- Guides the lower end of a stainless shaft that drives a pipette's pistons, and carries the return spring.
- Datum: the lower face of the plastic neck that holds it; heights upward.
- Neck: a hole 5.94 mm across up to 3.2 mm, then a bore of 8.4 mm.
- Shaft: 3.99 mm across, sliding 19.9 mm. Another bearing guides it higher up. Any tilt is volume error, so play must stay near 0.01 mm.
- Spring: 8 mm outside, 0.55 mm wire, standing at 4.0 mm and pushing down with 4 to 6.5 N.
- A moving bar comes up to 1.5 mm below the datum.
- Steam at 121 °C; greased.
- Needed: 5,000 a year.

A moulded hole can't be trusted to 0.01 mm, so the neck gets a metal bush. Brass runs well on a stainless shaft and doesn't rust in steam. It is turned, drilled and reamed to 4.0 mm in one holding, so that bore and outside are concentric.

The body is 6 mm across, 0.06 mm tight in the neck, with a 0.3 mm chamfer to lead it in. It goes in from above until its flange meets the step at 3.2 mm, and ends flush with the neck's lower face, clear of the bar.

The flange is 8.2 mm across and 0.8 mm thick. It fits the 8.4 mm bore and gives the whole spring a metal seat at 4.0 mm. The spring pushes it onto its step, so the bush can't work loose upward. The full 4 mm length guides the shaft.

The model, in build123d:

```python
"""Bearing. The return spring stands on its flange."""

from build123d import *

NECK_FOOT = 3.2
SHAFT_D = 4
BEARING_D, BEARING_L, BEARING_FLANGE_D = 6, 4, 8.2


def revolved(*points):
    """A solid about Z from its half section (radius, height)."""
    with BuildPart() as part:
        with BuildSketch(Plane.XZ):
            Polygon(*points, align=None)
        revolve(axis=Axis.Z)
    return part.part


r, bore, flange = BEARING_D / 2, SHAFT_D / 2, BEARING_FLANGE_D / 2

result = revolved((bore, 0), (r - 0.3, 0), (r, 0.3), (r, NECK_FOOT), (flange, NECK_FOOT), (flange, BEARING_L), (bore, BEARING_L))
```
